- Purpose: hold a sensor magnet on the end of a servo's output shaft, so that a chip below can read the angle.
- Shaft: steel, with a hole 2.5 mm across and 4 mm deep in its lower end face, on the axis. Take that face as datum.
- Magnet: disc 4 x 2 mm, magnetised across its diameter.
- Chip: on the same axis, its top 5.1 mm below the datum. It wants 1.5 mm of air under the magnet.
- The steel shaft must not draw off much of the magnet's field.
- Shaft, carrier and magnet go together through a bearing with a 5 mm bore.
- Turns at about 53 rpm, endlessly, with no outside load.
- 1,500 a year.

Steel next to the magnet would short its field, so the carrier is brass, which is not magnetic, and puts 1.6 mm of solid metal between magnet and shaft. It is round throughout and comes off the lathe complete.

The bearing sets the outside: a cup 4.9 mm across passes the 5 mm bore with 0.05 a side. The pocket is 4.05 mm for the bonded magnet, which leaves a wall of 0.42.

The magnet's lower face must lie 3.6 mm below the shaft. A cup 3.1 long with a pocket 1.5 deep puts it there, with 0.5 mm of the magnet standing out towards the chip.

A shank 2.515 mm across and 3 long is pressed into the shaft's hole. The cup's shoulder stops against the end face, so the air gap doesn't depend on how deep it is pushed.

The part in CadQuery (millimetres):

```python
"""Magnet carrier. Keeps the magnet away from the steel shaft. Origin: its shoulder."""

import cadquery as cq

STEEL_PRESS = 0.015
LEAD_IN, SMALL_LEAD_IN = 0.3, 0.2  # chamfer on the shank's end, and round the cup's lower rim
MAGNET_D = 4
SHANK_D = 2.5
SHANK_L = 3
CUP_D, CUP_H, CUP_DEPTH, GLUE_GAP = 4.9, 3.1, 1.5, 0.05  # cup and magnet pass through the lower bearing

carrier = (
    cq.Workplane("XY")
    .circle(CUP_D / 2)
    .extrude(-CUP_H)
    .faces(">Z")
    .workplane()
    .circle((SHANK_D + STEEL_PRESS) / 2)
    .extrude(SHANK_L)
    .faces(">Z")
    .edges()
    .chamfer(LEAD_IN)
    .faces("<Z")
    .edges()
    .chamfer(SMALL_LEAD_IN)
    .faces("<Z")
    .workplane()
    .hole(MAGNET_D + GLUE_GAP, CUP_DEPTH)
)

result = carrier
```
